- Keeps the copper under a small 5 V sensor board off the aluminium base that the board is screwed to.
- Datum: the shaft axis, seen from the rear, y up. The base is 40 mm across with a 13 mm bore.
- The board is a sector from 195° to 345°, between radii of 6 and 19.6.
- Two M2 screws pass at (±14.7, −7.5), and two 2 mm dowels at (±10.25, −5.2).
- Nine header pins, 0.4 square and 1.27 apart, come through the board in a row centred at (8.9, −14.8) and tilted by 31°. They end in a pocket in the base.
- The board's height sets an optical gap, so the layer must be even and must not creep. A ring of 20.3 mm inner radius surrounds it.
- Up to 85 °C; 6,000 a year.

Five volts need very little insulation; an even thickness matters more. Polyester film of 0.2 mm is uniform, hardly gives under the screws and stands 85 °C. A matched punch and die cuts the outline and all holes in one stroke. A steel-rule die would be cheaper, but it places holes only within 0.1 to 0.25 mm. The two dowels, 20.5 mm apart, leave 0.05 mm, and a film that binds on them would buckle and lift the board.

The film follows the board's sector but runs out to a radius of 20 mm, so 0.4 mm shows beyond the board's curved edge and no copper there can touch the base. It still clears the surrounding ring by 0.3 mm.

The dowel holes are 2.05 mm, so the dowels also place the film. The screw holes are 2.2 mm.

For the header I cut one slot, 1.2 mm wide and 11.4 mm long, in place of nine tiny holes. One sturdy punch makes it, where nine thin ones would make the tool dearer, and each pin stands in free air over the base's pocket anyway.

The model, in build123d:

```python
"""Board insulator."""

import math
from build123d import *

BASE_D = 40
INSULATOR_T, INSULATOR_SLOT = 0.2, 1.2  # a film between the base and the detector board's copper
DETECTOR_R = (6, 19.6)
DETECTOR_ARC = (195, 345)
DETECTOR_SCREW_R = 16.5
DOWEL_R = 11.5
DETECTOR_FIXING_ANGLE = 333
DOWEL_HOLE = 2.05
HEADER_PINS = 9
HEADER_PITCH = 1.27
HEADER_R = 17.3
HEADER_ANGLE = 301
BOARD_HOLE = 2.2


def polar(r, angle):
    return r * math.cos(math.radians(angle)), r * math.sin(math.radians(angle))


def pair(point):
    return [(-point[0], point[1]), point]


DETECTOR_SCREWS = pair(polar(DETECTOR_SCREW_R, DETECTOR_FIXING_ANGLE))
DOWELS = pair(polar(DOWEL_R, DETECTOR_FIXING_ANGLE))
HEADER_PLACE = Pos(*polar(HEADER_R, HEADER_ANGLE)) * Rot(0, 0, HEADER_ANGLE + 90)


def detector_outline(outer_r):
    """A sector round the shaft, with the holes of its two screws and two dowels."""
    with BuildSketch() as sector:
        Circle(outer_r)
        Circle(DETECTOR_R[0], mode=Mode.SUBTRACT)
        Polygon((0, 0), polar(60, DETECTOR_ARC[0]), (0, -60), polar(60, DETECTOR_ARC[1]), align=None, mode=Mode.INTERSECT)
        for points, d in ((DETECTOR_SCREWS, BOARD_HOLE), (DOWELS, DOWEL_HOLE)):
            with Locations(points):
                Circle(d / 2, mode=Mode.SUBTRACT)
    return sector.sketch


with BuildPart() as film:
    with BuildSketch():
        add(detector_outline(BASE_D / 2))
        with Locations(HEADER_PLACE):
            SlotCenterToCenter((HEADER_PINS - 1) * HEADER_PITCH, INSULATOR_SLOT, mode=Mode.SUBTRACT)
    extrude(amount=INSULATOR_T)

result = film.part
```
